Inside a dry shaft in an aquarium's corner, a PVC return pipe of 16 mm diameter hangs from the top of the shaft's glass wall. Its weight is carried there. What it needs is a holder that stops it from swinging when the pump starts or somebody tugs the hose below.

The pipe runs upright, with its axis 31 mm from the wall's face. It is lowered into the shaft about 20 mm further out, then pushed toward the wall and let down the last 25 mm. It must come out again the same way for cleaning, without tools. The glass can't be drilled. Sideways from the axis there is 69 mm free on the nearer side, and 103 mm away from the wall.

Two holders per tank make 2,000 a year. The air in the shaft can be damp.

Since the pipe arrives moving toward the wall, the clip is an open ring with its mouth facing away from the wall. The mouth is 13.5 mm wide, so the 16 mm pipe springs it open by 2.5 mm and snaps in. The ring's bore is 15.6 mm, a little closer than the pipe, so it grips without rattling.

A 1.5 mm web joins the ring to a foot whose back is exactly 31 mm from the pipe's axis. The foot is 32 mm wide and 12 mm high, a face flat to about 0.05 mm for bonding to the glass.

ABS is springy enough for the snap and doesn't mind damp. All walls are 1.5 mm, which keeps the ring flexible and the moulding even. The draft runs both ways from mid-height, so a plain two-part tool opens along the pipe's axis with no side core.

The model, in CadQuery:

```python
"""Pipe clip. An open ring, a little closer than the pipe, on a foot that is bonded to the shaft wall; the mouth faces away from the foot."""

import math

import cadquery as cq

DRAFT = 1
SHAFT_T = 8
RETURN_D = 16
PIPE_WALL = 1.5
BEND_R = 35
CLIP_H = 12
CLIP_GRIP = 0.2
CLIP_MOUTH = 13.5

reach = BEND_R - SHAFT_T / 2
r_in = RETURN_D / 2 - CLIP_GRIP
r_out = r_in + PIPE_WALL
half_mouth = CLIP_MOUTH / 2
half_wall = PIPE_WALL / 2

# where the mouth and the web meet the ring
mouth_in = -math.sqrt(r_in**2 - half_mouth**2)
mouth_out = -math.sqrt(r_out**2 - half_mouth**2)
web_start = math.sqrt(r_out**2 - half_wall**2)

clip = (
    cq.Workplane("XY")
    .moveTo(mouth_in, -half_mouth)
    .lineTo(mouth_out, -half_mouth)
    .threePointArc((0, -r_out), (web_start, -half_wall))
    .lineTo(reach - PIPE_WALL, -half_wall)
    .lineTo(reach - PIPE_WALL, -RETURN_D)
    .lineTo(reach, -RETURN_D)
    .lineTo(reach, RETURN_D)
    .lineTo(reach - PIPE_WALL, RETURN_D)
    .lineTo(reach - PIPE_WALL, half_wall)
    .lineTo(web_start, half_wall)
    .threePointArc((0, r_out), (mouth_out, half_mouth))
    .lineTo(mouth_in, half_mouth)
    .threePointArc((r_in, 0), (mouth_in, -half_mouth))
    .close()
    .extrude(CLIP_H / 2, taper=DRAFT / 2)
    .mirror("XY", union=True)
)

result = clip
```
